A copper block and the 16 mm copper tube brazed into its rear face form one pole of a 40 V, 1.5 kA transformer, and they have to be insulated from the other pole, a 4.76 mm thick front plate that the tube passes through in a 19.1 mm hole. With the tube's axis as datum, the block's rear face spans 12.5 mm left to 9.25 mm right and 14 mm down to 11 mm up, and stands 2 mm in front of the plate; the other pole's block begins 10.75 mm to the right, and a braze fillet surrounds the tube at the block. Clamping the coil pushes the block back with about 160 N, the copper on both sides is water-cooled, and one is needed for each of 150 transformers a year.

The part must insulate in two directions and also carry 160 N, so it is a flanged bush in phenolic laminate, milled from both sides.

The 2 mm flange backs the whole rear face of the block. It bears on the plate over roughly 280 mm², so the pressure is about 0.6 MPa, which the laminate carries without creeping. On the right the flange runs 1.25 mm past the block's edge, which lengthens the surface path to the plate, and stops 0.25 mm short of the other block.

The collar is 19 mm in diameter and as long as the plate is thick, 4.76 mm. With a 16.1 mm bore it puts 1.45 mm of laminate between tube and plate and keeps the tube central. A 0.8 mm chamfer at the front of the bore clears the braze fillet, so that the flange lies flat on the block.

The model, in OpenSCAD:

```openscad
// Pole bush.

$fn = 96;

PAD_Z = [-5, 11];
PAD_R = 2.5;
FRONT_T = 4.76;
FIT = 0.1;
CENTRE_D = 16;
BUSH_T = 2;
BUSH_D = 19;
BUSH_CHAMFER = 0.8;
LEFT_Y = -12.5;
BLOCK_Z = -14;

eps = 0.01;

module bush() {
    translate([0, 0, -BUSH_T]) {
        linear_extrude(BUSH_T)
            offset(r = PAD_R) offset(delta = -PAD_R)
                translate([LEFT_Y, BLOCK_Z])
                    square([BUSH_D / 2 + 1 - LEFT_Y, PAD_Z[1] - BLOCK_Z]);
        cylinder(d = BUSH_D, h = BUSH_T + FRONT_T);
    }
}

module centre_hole() {
    hole_r = (CENTRE_D + FIT) / 2;

    translate([0, 0, -BUSH_T - eps]) {
        cylinder(r = hole_r, h = BUSH_T + FRONT_T + 2 * eps);
        cylinder(r1 = hole_r + BUSH_CHAMFER + eps, r2 = hole_r, h = BUSH_CHAMFER + eps);
    }
}

difference() {
    bush();
    centre_hole();
}
```
